- Holds the pose of a toy robot's elbow or wrist; the same part serves both. Datum: the ball's centre, with the stem's direction positive, in mm.
- Ball: 6.8, hard or half-hard plastic, on a 4.4 stem.
- Forearm: two halves cemented on a plane through the stem's axis. Their pocket runs from −1.55 to +0.45. It is 10.5 across toward the two halves and 9.2 between flats along the seam.
- Nothing may push the cemented halves apart.
- Torque to hold: 15 N mm, from 0.5 N at the fingertip.
- Hard sockets in the forearm take all pulls.
- Four to a robot: 800,000 a year.

A split seat would need the forearm to squeeze it and would work on the cement for ever. A closed ring brings its own squeeze. Moulded in TPU, with a seat of 6.3 mm, it is stretched 8% over the 6.8 mm ball before the forearm is closed.

Stretched, the ring grows by about 0.16 mm in radius. It is 10 mm across, so toward the halves it still has room in the 10.5 mm pocket and doesn't load the seam. Flats 9 mm apart bear along the seam instead, and keep the ring from turning with the ball.

It reaches from 0.4 mm ahead of the ball's middle to 1.5 mm behind, so the seat cups the back of the ball, and the pocket's end keeps it from slipping off backward. The front edge is flared to start the ball in.

CAD program (build123d, mm):

```python
"""Friction ring. About its ball's centre, at its free size. Stretched over the ball, it grips by its own tension and puts no load on the forearm's seam.."""

from build123d import *

SMALL_BALL = 6.8
GRIP_D, GRIP_FLATS, GRIP_FRONT, GRIP_BACK = 10, 9, 0.4, 1.5  # a closed elastomer ring round each of these balls, ahead of its middle and behind it
GRIP_STRETCH = 0.5


def turned(profile, plane=Plane.XY):
    """A profile of (radius, height), revolved about the plane's normal."""
    with BuildPart() as part:
        with BuildSketch(Plane(plane.origin, plane.x_dir, -plane.y_dir)):
            with BuildLine():
                Polyline(profile, close=True)
            make_face()
        revolve(axis=Axis(plane.origin, plane.z_dir))
    return part.part


def ball(d, at=(0, 0, 0), pole=(0, 0, 1)):
    return Solid.make_sphere(d / 2, Plane(at, z_dir=pole))


seat = (SMALL_BALL - GRIP_STRETCH) / 2
with BuildPart() as ring:
    with BuildSketch(Plane.XY.offset(GRIP_FRONT)):
        Circle(GRIP_D / 2)
        Rectangle(GRIP_FLATS, 2 * GRIP_D, mode=Mode.INTERSECT)
    extrude(amount=-GRIP_FRONT - GRIP_BACK)
    add([ball(2 * seat), turned([(0, -0.1), (seat - 0.1, -0.1), (seat + 0.5, 0.7), (0, 0.7)])], mode=Mode.SUBTRACT)

result = ring.part
```
